On each of three small servo motors in a robot's elbow, a spur pinion must be held against its shaft shoulder by one M6 countersunk screw in the shaft's end, and this piece passes the screw's pull to the pinion. The shaft is 19 mm in diameter and ends at least 2 mm inside the pinion's bore; the pinion's end face is at least 32 mm across, and its keyway is 6 mm wide and reaches 12.3 mm from the axis. Neighbouring gears pass 22 mm from that axis, 12 mm of length is free, grease covers everything, and 3,000 are needed a year.

A plain disc does it, turned from C45 bar and blackened. Spur teeth give no thrust, so it only has to keep the screw's clamping force on the pinion.

I make it 27 mm in diameter. It must bear outside the 19 mm bore, and at 13.5 mm radius it also reaches past the keyway's corners, which lie 12.7 mm out. It stays within even a 32 mm face and clear of the passing gears.

It is 5 mm thick. The countersink for the M6 head takes 3.4 mm of that and leaves a short cylindrical land below, so the head sits flush and the edge under it isn't sharp. The shaft ends inside the pinion, so the disc never touches it and the full pull goes into the pinion.

CAD program (FreeCAD, mm):

```python
"""Wrist end washer."""

import FreeCAD as App
import Part
from FreeCAD import Vector

CLEAR = {3: 3.4, 4: 4.5, 5: 5.5, 6: 6.6, 8: 9, 10: 11, 12: 13.5, 16: 17.5, 20: 22}
END_WASHER = 5  # thickness; it takes an ISO 10642 head

shaft = 19
draw_bolt = 6
edge = 0.3


def countersunk(size, start, end):
    """The bore for an ISO 10642 screw whose head is flush with the end."""
    hole, sink = CLEAR[size], 2.24 * size
    depth = (sink - hole) / 2
    bore = Part.makeCylinder(hole / 2, end - start, Vector(0, 0, start))
    head = Part.makeCone(hole / 2, sink / 2, depth, Vector(0, 0, end - depth))
    return bore, head


d = shaft + 8
washer = Part.makeCylinder(d / 2, END_WASHER)
for tool in countersunk(draw_bolt, 0, END_WASHER):
    washer = washer.cut(tool)

# both outer rims, and the bore's rim at the bottom
rims = [e for e in washer.Edges if isinstance(e.Curve, Part.Circle)
        and (abs(e.Curve.Radius - d / 2) < 1e-4 or abs(e.Curve.Center.z) < 1e-4)]
result = washer.makeChamfer(edge, rims)
Part.show(result)
```
